People start, reset and stop a driverless pallet truck at a panel on the sloping upper part of its front cover. Sizes are from the truck's middle, its front face (y) and the floor (z). The cover's outside follows a radius of 227 mm about y 227, z 740 up to 51° above level, then runs straight to the mast, whose front is at y 233. Its flat face reaches 80 mm plus a tenth of y to each side, and the blends of its edges take the last 6 mm. Five controls for 22 mm holes pass through panel and cover: a stop button 37° up the curve; a lamp 24 mm up the straight; and three in a row 99 mm up it, 55 mm apart. Two cover screws with 9.5 mm heads sit 24° up the curve and must stay reachable. Hands press it daily; 200 are made a year.

The panel only has to look clean, resist wear and follow the cover, since the controls clamp through to the cover behind. Black polycarbonate, 2 mm thick, is dried, draped at about 155 °C over a form with the cover's 227 mm radius and the straight run above it, and then routed to its outline with its five 22.5 mm holes; a laser would char the edges. Cold rolls would not set the curve: it strains the sheet by only 2 / (2 x 227) = 0.44%, against about 6% at yield, so the sheet would spring back flat and its lower edge would keep pulling at the film.

It lies on a 0.2 mm adhesive film. Its lower edge is 29° up the curve, about 20 mm of arc above the cover screws, so the cover can come off without peeling the panel. The upper edge ends just before the mast.

Each side stays 6 mm inside the cover's edge and widens with it by a tenth of y. The film therefore lies on the flat face and not on the blends, where the edges would lift.

The part in CadQuery (millimetres):

```python
"""Control panel."""

import math
import cadquery as cq

WALL_Y = 305
NECK, TAPER = 80, 0.1  # half the width of the face, which grows toward the mast
ARCH_Z, ARCH_R, ARCH_A, TOWER_TOP = 740, 227, 51, 1035
BLEND = 6
TOWER_X = 133
PANEL_A = 29
PANEL_T = 2
PANEL_MARGIN = BLEND  # the panel lies on the flat, between the blends
PANEL_TAPE = 0.2  # adhesive film under the control panel
STOP_A, LAMP_RUN, BUTTON_RUN, BUTTON_PITCH, BUTTON_HOLE = 37, 24, 99, 55, 22.5
PANEL_FACE = PANEL_TAPE + PANEL_T
MAST_TOP = 1722
RIGHT = (1, 0, 0)


def sin(angle):
    return math.sin(math.radians(angle))


def cos(angle):
    return math.cos(math.radians(angle))


RAMP = (TOWER_TOP - ARCH_Z - ARCH_R * sin(ARCH_A)) / cos(ARCH_A)  # the straight run from the arch to the mast


def at(angle, ramp, lift):
    """The y and z of a point over the tower's face, so far round the arch and up the ramp."""
    y = ARCH_R - (ARCH_R + lift) * cos(angle) + ramp * sin(angle)
    z = ARCH_Z + (ARCH_R + lift) * sin(angle) + ramp * cos(angle)
    return y, z


def on_tower(angle, ramp, x, lift):
    """A plane over the tower's face whose z points outward."""
    return cq.Plane((x, *at(angle, ramp, lift)), RIGHT, (0, -cos(angle), sin(angle)))


CONTROLS = [(STOP_A, 0, 0), (ARCH_A, LAMP_RUN, 0), *((ARCH_A, BUTTON_RUN, k * BUTTON_PITCH) for k in (-1, 0, 1))]  # stop, lamp, key switch, reset, start

panel = (
    cq.Workplane("YZ")
    .moveTo(*at(PANEL_A, 0, PANEL_TAPE))
    .threePointArc(at(STOP_A, 0, PANEL_TAPE), at(ARCH_A, 0, PANEL_TAPE))
    .lineTo(*at(ARCH_A, RAMP + 1, PANEL_TAPE))
    .lineTo(*at(ARCH_A, RAMP + 1, PANEL_FACE))
    .lineTo(*at(ARCH_A, 0, PANEL_FACE))
    .threePointArc(at(STOP_A, 0, PANEL_FACE), at(PANEL_A, 0, PANEL_FACE))
    .close()
    .extrude(TOWER_X, both=True)
)

near = NECK - PANEL_MARGIN
far = near + TAPER * WALL_Y
panel = panel.intersect(
    cq.Workplane("XY")
    .polyline([(near, 0), (far, WALL_Y), (-far, WALL_Y), (-near, 0)])
    .close()
    .extrude(MAST_TOP)
)

for control in CONTROLS:
    panel = panel.cut(
        cq.Workplane(on_tower(*control, 2 * PANEL_T)).circle(BUTTON_HOLE / 2).extrude(-3 * PANEL_T)
    )

result = panel
```
